The cover of a copper kettle rests on the neck's rim and keeps steam away from the hand above it. Heights are from the top of that rim.

- Rim: a rounded ring whose crest is a circle of 83 mm diameter.
- Skirt: a thin ring, 78.9 mm across, hangs from the cover into the neck. Its flat flange, 0.5 mm thick and 84.4 mm in outside diameter, must be held by the cover without loose fasteners. Three springs in the skirt stand 120 degrees apart.
- Knob: a 12 mm foot on the cover's centre, clamped by an M3 screw from above and a nut below.
- Steam leaves sideways, all round; none goes upward.
- Pull at the knob: up to 10 N.
- Boiling water below.
- 400 a year, with no money for press tools.

Steam must find its way out at the edge, so the disc has no hole but the 3.2 mm one for the screw, which the knob covers. Three pips under the edge, one at each spring, hold it 0.5 mm above the rim. That leaves about 130 mm² all round (π x 83 x 0.5).

The disc is 0.8 mm half-hard copper, spun, and tinned underneath. Spinning needs only a simple form, and the shallow shapes with 2 mm corners suit it. The middle is raised by 0.8 mm, and a ring groove about 2 mm deep surrounds it, which stiffens the disc against the pull at the knob.

The edge is left open in spinning. Once the skirt is in place, it is closed under the flange and grips it for 1.2 mm. The finished lid is 86.5 mm across.

The part in OpenSCAD (millimetres):

```openscad
// Lid top. Its zero height is the underside of the folded edge, 0.5 mm above the top of the neck's rim.

$fn = 96;

LID_T = 0.8;
SKIRT_T = 0.5;
NECK_D = 81;
WIRE_D = 2;
LID_D = 86.5;
CROWN = 0.8;
RING_D = 70;
RING_W = 7;
RING_DEPTH = 1.5;
RING_R = 2;
LID_FOLD = 1.2;
TONGUES = 3;
VENT_GAP = 0.5;  // the lid stands on a pip at each tongue, and steam leaves sideways under its edge
PIP_R = 0.6;
SCREW_HOLE_D = 3.2;
WIRE_R = (NECK_D + WIRE_D) / 2;
SKIRT_FLANGE_R = LID_D / 2 - LID_T - SKIRT_T / 2;

fold_z = LID_T + SKIRT_T / 2;

// Points on an arc, at most 10 degrees apart.
function arc(centre, r, from, to) =
    let (n = ceil(abs(to - from) / 10))
    [for (i = [0 : n])
        let (t = from + (to - from) * i / n)
        centre + r * [cos(t), sin(t)]];

// Across the lid's top, from the screw hole over the ring groove towards the fold,
// with an arc at each corner, at a distance above the sheet's middle.
function lid_line(side) =
    let (
        z = 1.5 * LID_T + SKIRT_T,
        r = RING_D / 2,
        corners = [
            [SCREW_HOLE_D / 2, z + CROWN],
            [r - RING_W / 2, z + CROWN],
            [r, z - RING_DEPTH],
            [r + RING_W / 2, z],
            [SKIRT_FLANGE_R, z]
        ]
    )
    concat(
        [corners[0] + [0, side]],
        [for (i = [1 : len(corners) - 2])
            let (
                d0 = corners[i] - corners[i - 1],
                d1 = corners[i + 1] - corners[i],
                a = atan2(d0[1], d0[0]),
                b = atan2(d1[1], d1[0]),
                t = RING_R * tan(abs(b - a) / 2),
                bend = sign(b - a) * RING_R,
                centre = corners[i] - t * [cos(a), sin(a)] + bend * [-sin(a), cos(a)]
            )
            each arc(centre, side - bend, a + 90, b + 90)]
    );

function reversed(points) = [for (i = [len(points) - 1 : -1 : 0]) points[i]];

module lid() {
    rotate_extrude($fn = 180)
        polygon(concat(
            lid_line(LID_T / 2),
            arc([SKIRT_FLANGE_R, fold_z], fold_z, 90, -90),
            [
                [SKIRT_FLANGE_R - LID_FOLD, 0],  // closed under the skirt's flange
                [SKIRT_FLANGE_R - LID_FOLD, LID_T]
            ],
            arc([SKIRT_FLANGE_R, fold_z], SKIRT_T / 2, -90, 90),
            reversed(lid_line(-LID_T / 2))
        ));
}

module pip() {
    translate([WIRE_R - LID_T / 2, 0, PIP_R - VENT_GAP])
        rotate([0, 90, 0])
            cylinder(r = PIP_R, h = LID_T);
}

union() {
    lid();
    for (i = [0 : TONGUES - 1])  // staked up from the fold
        rotate([0, 0, i * 360 / TONGUES])
            pip();
}
```
